- One half of the through rod of an air cylinder: it carries tooling at its tip and clamps the piston to the other half.
- Datum: the shoulder that meets the piston.
- Outward: a bronze bearing of 8 mm bore, whose 1.78 mm O-ring sits in an 11 mm groove and wants about 14% squeeze. The tip lies 38 mm from the datum and takes an M5 screw.
- Inward: a piston stack 12.9 mm long with a 6.1 mm hole. Then the other rod, with a 6.1 mm seat 3.2 mm deep, M6 x 0.75 thread to 12 mm and a hole 14.5 mm deep.
- The joint is tightened to 3 N m from the two tips.
- Pull in the joint: 2.5 kN preload, plus about half of a rare 3.7 kN stop (estimates).
- Oily indoor air, millions of strokes through the seal.
- 1,000 pieces a year.

A 7.94 mm diameter gives the O-ring 14% squeeze and the bearing 0.06 mm of play. The rod is turned from 303 stainless steel, which cuts cleanly and resists damp air, then ground and polished for the seal.

The spigot is made in one with the rod. Its 6.07 mm pilot is 15.4 mm long, so it centres the piston stack and still enters the other rod's seat by 2.5 mm. That keeps the two halves in line without relying on the thread. Beyond it come a relief and 6 mm of M6 x 0.75.

The relief is the weakest section: 5 mm across, or 19.6 mm². It sees 127 MPa from preload, and 222 MPa if half of a 3.7 kN stop adds to that, so its bottom is a full 1 mm radius instead of a sharp groove.

The tip has 10 mm of M5 thread. Two flats, 7 mm apart and 3 mm long, take the spanner and leave 1 mm of wall beside the thread.

CAD program (CadQuery, mm):

```python
"""Front rod."""

from math import radians, tan
import cadquery as cq

LEAD_IN = 0.3
M5 = (5, 0.8)
M6_FINE = (6, 0.75)
PISTON_HEAD_L = 4.35
PISTON_HUB_L = 4.2
PISTON_L = 2 * PISTON_HEAD_L + PISTON_HUB_L
ROD_D, OVER_TIPS, TIP_CHAMFER = 7.94, 88.9, 0.5
ROD_L = (OVER_TIPS - PISTON_L) / 2
FLATS_AF, FLATS_L = 7, 3
TIP_MOUTH = 5.4  # M5 load thread
TIP_THREAD_L, TIP_DRILL_L = 10, 12.5
PILOT_D, PILOT_ENTRY, SPIGOT_THREAD_L = 6.07, 2.5, 8
SPIGOT_NECK_D, SPIGOT_NECK_R = 5, 1  # the round-bottomed thread relief, 19.6 mm2
PILOT_L = PISTON_L + PILOT_ENTRY
SPIGOT_L = PILOT_L + SPIGOT_THREAD_L
SPIGOT_RELIEF = (SPIGOT_NECK_D, -PILOT_L - 2 * SPIGOT_NECK_R, -PILOT_L)
ROD_OUTLINE = [(ROD_D, 0), (ROD_D, ROD_L - TIP_CHAMFER), (ROD_D - 2 * TIP_CHAMFER, ROD_L)]
SPIGOT_OUTLINE = [(SPIGOT_NECK_D, -SPIGOT_L), (M6_FINE[0], TIP_CHAMFER - SPIGOT_L), (M6_FINE[0], -PILOT_L), (PILOT_D, LEAD_IN - PILOT_L), (PILOT_D, 0)]


def half_section(outside, inside=None):
    """Half the section of a piece turned about Z."""
    inside = inside or [(0, outside[0][1]), (0, outside[-1][1])]
    points = [(d / 2, z) for d, z in [*outside, *inside[::-1]]]
    return cq.Workplane("XZ").polyline(points).close()


def tapped_hole(size, mouth, thread_l, drill_l, point_angle=140):
    """A blind, countersunk, tapped hole that runs down from z = 0."""
    d, pitch = size
    core = d - pitch
    tip = drill_l + core / 2 / tan(radians(point_angle / 2))
    return half_section(
        [(core, -drill_l), (core, -thread_l), (d, -thread_l), (d, (d - mouth) / 2), (mouth, 0)],
        [(0, -tip), (0, 0)],
    ).revolve(360, (0, 0), (0, 1))


def middle(groove):
    return (groove[1] + groove[2]) / 2


def rod_half():
    rod = half_section(ROD_OUTLINE).revolve(360, (0, 0), (0, 1))
    rod = rod.cut(tapped_hole(M5, TIP_MOUTH, TIP_THREAD_L, TIP_DRILL_L).translate((0, 0, ROD_L)))
    # Spanner flats
    flats = (
        cq.Workplane("XY", origin=(0, 0, ROD_L))
        .rarray(1, FLATS_AF + ROD_D, 1, 2)
        .rect(ROD_D, ROD_D)
        .extrude(-FLATS_L)
    )
    return rod.cut(flats)


# Spigot through the piston
spigot = half_section(SPIGOT_OUTLINE).revolve(360, (0, 0), (0, 1))
relief = (
    cq.Workplane("XZ")
    .moveTo(SPIGOT_NECK_D / 2 + SPIGOT_NECK_R, middle(SPIGOT_RELIEF))
    .circle(SPIGOT_NECK_R)
    .revolve(360, (0, 0), (0, 1))
)

result = rod_half().union(spigot).cut(relief)
```
